At each outer corner of an indoor wheeled cabinet, one piece joins three hollow aluminium profiles at right angles, flush with their 45 mm faces and 25 mm outer radius. Measured from the point where the three outer planes meet, each profile starts at 45 mm and its bore spans 2 to 43 mm both ways, with screw lands on its walls that leave every wall bare between 24 and 30 mm; one profile also has a port for a 4.2 mm tapping screw, 7.4 mm across outside, 27 mm from both its outer planes and held by a web from its inner corner. Panels fixed to the profiles carry the cabinet's loads, so the piece only locates them, holds the screw's pull and takes knocks, and 24,000 are needed a year.

At 24,000 a year, and with little load, this is an injection moulding in ABS.

- **Tenons.** Each of the three enters its profile by 22 mm. It is a cross of two ribs centred 27 mm from the outer planes, so the ribs pass between the lands. Their edges leave 0.2 mm a side in the 41 mm bore, and the tips are chamfered to find it.
- **Port.** The tenon on that profile is bored out round the port.
- **Screw.** A well 10 mm wide at its mouth runs in from outside to a 3 mm seat with a 4.5 mm hole. It is still 9.1 mm wide at the seat, which clears an 8 mm screw head, and a plug can close it.
- **Body.** A solid 45 mm block would sink and cool slowly, so it is cored, with ribs inside. Outer walls of 2.5 mm would be thinner than these ribs, which are about 2.75 mm thick where they would meet them, and sink lines would show on the outside. The three outer walls are therefore 4 mm thick, which keeps the ribs to about two thirds of the wall, though such walls take some 2.5 times as long to cool. The walls against the profiles' ends are hidden, and are 2.5 mm. The outside has 0.6 degrees of draft, and its three outer edges carry the 25 mm radius.

The model, in FreeCAD:

```python
"""Corner. Its z tenon enters the profile that has the screw port, round the port."""

import math

import FreeCAD as App
import Part
from FreeCAD import Vector

BAR, BAR_R, BAR_WALL = 45, 25, 2
PORT_D = 3.4
TENON, TENON_RIB, PORT_AT, TENON_PLAY, CORNER_WALL = 22, 2.8, 27, 0.2, 2.5  # ribbed tenons, crossing at the port
OUTER_WALL = 4  # the three visible walls, thick enough that the ribs behind them leave no sink lines
PLUG_D, CORNER_SEAT = 10, 3  # the corner is screwed to the profile that has the port, from outside, under a plug
DRAFT = 0.6
M4_HOLE = 4.5

SLOPE = math.tan(math.radians(DRAFT))
Z = Vector(0, 0, 1)


def square(middle, side, z):
    low, high = middle - side / 2, middle + side / 2
    corners = [(low, low), (high, low), (high, high), (low, high), (low, low)]
    return Part.makePolygon([Vector(x, y, z) for x, y in corners])


def corner_block(inset, far):
    """The corner's outside, or the room inside it; the three edges at the origin are rounded."""
    middle, side, height = (inset + far) / 2, far - inset, BAR - inset
    foot = side - 2 * height * SLOPE
    block = Part.makeLoft([square(middle, foot, inset), square(middle, side, BAR)], True, True)
    edges = sorted(block.Edges, key=lambda e: e.CenterOfMass.Length)[:3]
    return block.makeFillet(BAR_R - inset, edges)


def drafted(outline, height):
    """A right-angled outline, anticlockwise, raised with draft; its inner corners open into cones."""
    up, lean = Z * height, height * SLOPE
    faces, rim = [Part.Face(Part.makePolygon(outline + outline[:1]))], []
    count = len(outline)
    for i in range(count):
        before, start = outline[i - 1], outline[i]
        end, after = outline[(i + 1) % count], outline[(i + 2) % count]
        along = (end - start).normalize()
        shift = along * lean
        inward = Vector(-along.y, along.x, 0) * lean
        top_start, top_end = start + up + inward, end + up + inward
        if (start - before).cross(along).z < 0:
            faces += Part.LineSegment(start, top_start).toShape().revolve(start, Z, 90).Faces
            halfway = start + up + (inward - shift) * math.sqrt(0.5)
            rim.append(Part.Arc(start + up - shift, halfway, top_start).toShape())
        else:
            top_start = top_start + shift
        if along.cross(after - end).z > 0:
            top_end = top_end - shift
        rim.append(Part.LineSegment(top_start, top_end).toShape())
        faces.append(Part.Face(Part.makePolygon([start, end, top_end, top_start, start])))
    faces.append(Part.Face(Part.Wire(rim)))
    return Part.makeSolid(Part.makeShell(faces))


def tenon(root, rib):
    """Two crossed ribs along z, from root to the tip, whose edges centre it in the profile's bore."""
    low, high = PORT_AT - rib / 2, PORT_AT + rib / 2
    cross = [
        (low, 0), (high, 0), (high, low),
        (BAR, low), (BAR, high), (high, high),
        (high, BAR), (low, BAR), (low, high),
        (0, high), (0, low), (low, low),
    ]
    ribs = drafted([Vector(x, y, root) for x, y in cross], BAR + TENON - root)
    width = BAR - 2 * (BAR_WALL + TENON_PLAY)
    side = (BAR - width) / 2
    bore = Part.makeBox(width, width, BAR + TENON, Vector(side, side, 0))
    tip = [e for e in bore.Edges if e.CenterOfMass.z > BAR + TENON - 0.1]
    return ribs.common(bore.makeChamfer(3, 1, tip))


def corner_pin():
    """The well of the corner's screw, and the hole in its floor."""
    deep = BAR - CORNER_SEAT
    well = Part.makeCone(PLUG_D / 2, PLUG_D / 2 - deep * SLOPE, deep)
    return well.fuse(Part.makeCylinder(M4_HOLE / 2, CORNER_SEAT, Vector(0, 0, deep)))


post_r = PLUG_D / 2 + CORNER_WALL
post = Part.makeCone(post_r, post_r - BAR * SLOPE, BAR, Vector(PORT_AT, PORT_AT, 0))
room = corner_block(OUTER_WALL, BAR - CORNER_WALL).cut(tenon(0, TENON_RIB)).cut(post)

cube = Part.makeBox(BAR, BAR, BAR)
side_tenon = tenon(BAR, CORNER_WALL)

port_at = Vector(PORT_AT, PORT_AT, BAR)
port_r = PORT_D / 2 + BAR_WALL + 0.6
port = Part.makeCone(port_r, port_r + TENON * SLOPE, TENON, port_at)
port = port.rotated(port_at, Z, 45)  # the cone's seam lies between the ribs

corner = (
    corner_block(0, BAR + 2)
    .common(cube)
    .cut(room)
    .fuse(tenon(0, TENON_RIB).cut(cube))
    .fuse(side_tenon.rotated(Vector(0, 0, 0), Vector(1, 1, 1), 120))
    .fuse(side_tenon.rotated(Vector(0, 0, 0), Vector(1, 1, 1), 240))
    .removeSplitter()
    .cut(corner_pin().translated(Vector(PORT_AT, PORT_AT, 0)))
    .cut(port)
    .removeSplitter()
)

result = corner
Part.show(result)
```
